A chain drive on the back of a machine's housing needs a removable guard against fingers and clothing. X is from the housing's centreline, Y back from its rear face, Z up from the floor.

The large chain wheel is centred at X -102, Z 305, and the chain runs round it at 103 mm radius. Chain and shaft end reach Y 56. The chain leaves to the right into a box that starts at X 70 and is 375 mm high at its top; that box is guarded already. The housing has its own ledge underneath, with its top at Z 184, reaching to Y 61 from X -212 to 67. Two M4 threads are in the housing's face at X -170 and 25, Z 449. A motor flange comes to Y 64 near X 40.

Nothing loads the guard but a hand or a knock. Dry use, 1,000 a year.

The housing's ledge already closes the bottom and the box closes most of the right, so the guard needs only a back, a top, a full left side and a short right side above the box. I fold these from one blank of 1.5 mm DC01 sheet with four bends, powder coated.

Its back stands at Y 61. That leaves 3.5 mm inside to the shaft's end and 3 mm outside to the motor flange. The left side clears the chain by about 6 mm. The lower edge stops 1 mm above the ledge, and the right side starts 2 mm above the box, so the chain can pass below it.

The top wall turns up into a 22 mm flange against the housing, where two 4.5 mm holes take the screws from behind the machine. The side walls end 1 mm short of the housing, so only the flange seats. Small gaps at the corners keep the bends from running into each other.

The model, in FreeCAD:

```python
"""Chain guard. X is from the housing's centreline, Y up from the floor. Z = 0 is its back, Z runs toward the housing."""

import FreeCAD as App
import Part
from FreeCAD import Vector

DEPTH = 120
CLEAR = 4.5
MOUNT_TOP = 375
GUARD_T, GUARD_X, GUARD_Y, GUARD_Z = 1.5, (-212, 67), 181, (185, 436)
GUARD_SCREWS = [(x, GUARD_Z[1] + 13) for x in (-170, 25)]

(x0, x1), (z0, z1), deep, bend = GUARD_X, GUARD_Z, GUARD_Y - DEPTH, 2 * GUARD_T


def profile(points, centres):
    """Closed face through the points. centres gives the centre of each quarter bend by the index of its first point."""
    edges = []
    for i, start in enumerate(points):
        end = points[(i + 1) % len(points)]
        if i in centres:
            centre = centres[i]
            out = (start + end) * 0.5 - centre
            middle = centre + out * ((start - centre).Length / out.Length)
            edges.append(Part.Arc(start, middle, end).toShape())
        else:
            edges.append(Part.LineSegment(start, end).toShape())
    return Part.Face(Part.Wire(edges))


guard = profile([
    Vector(x0 + bend, z0, 0),
    Vector(x1, z0, 0),
    Vector(x1, MOUNT_TOP, 0),
    Vector(x1 - bend, MOUNT_TOP, 0),
    Vector(x1 - bend, z1 - bend, 0),
    Vector(x0 + bend, z1 - bend, 0),
], {}).extrude(Vector(0, 0, GUARD_T))

left = x0 + bend + 2
lower = Vector(left, z1 - bend, bend)
upper = Vector(left, z1 + GUARD_T, deep - bend)
top = profile([
    Vector(left, z1 - 10, 0),
    Vector(left, z1 - bend, 0),
    Vector(left, z1, bend),
    Vector(left, z1, deep - bend),
    Vector(left, z1 + GUARD_T, deep - GUARD_T),
    Vector(left, z1 + 22, deep - GUARD_T),
    Vector(left, z1 + 22, deep),
    Vector(left, z1 + GUARD_T, deep),
    Vector(left, z1 - GUARD_T, deep - bend),
    Vector(left, z1 - GUARD_T, bend),
    Vector(left, z1 - bend, GUARD_T),
    Vector(left, z1 - 10, GUARD_T),
], {1: lower, 3: upper, 7: upper, 9: lower}).extrude(Vector(x1 - x0 - 2 * bend - 4, 0, 0))
guard = guard.fuse(top)

for x, way, low in ((x0, 1, z0), (x1, -1, MOUNT_TOP + 2)):
    centre = Vector(x + way * bend, low, bend)
    side = profile([
        Vector(x + way * 10, low, 0),
        Vector(x + way * bend, low, 0),
        Vector(x, low, bend),
        Vector(x, low, deep - 1),
        Vector(x + way * GUARD_T, low, deep - 1),
        Vector(x + way * GUARD_T, low, bend),
        Vector(x + way * bend, low, GUARD_T),
        Vector(x + way * 10, low, GUARD_T),
    ], {1: centre, 5: centre}).extrude(Vector(0, z1 - bend - 2 - low, 0))
    guard = guard.fuse(side)

screws = [
    Part.makeCylinder(CLEAR / 2, 4 * GUARD_T, Vector(x, y, deep - 2 * GUARD_T))
    for x, y in GUARD_SCREWS
]

result = guard.cut(screws).removeSplitter()
Part.show(result)
```
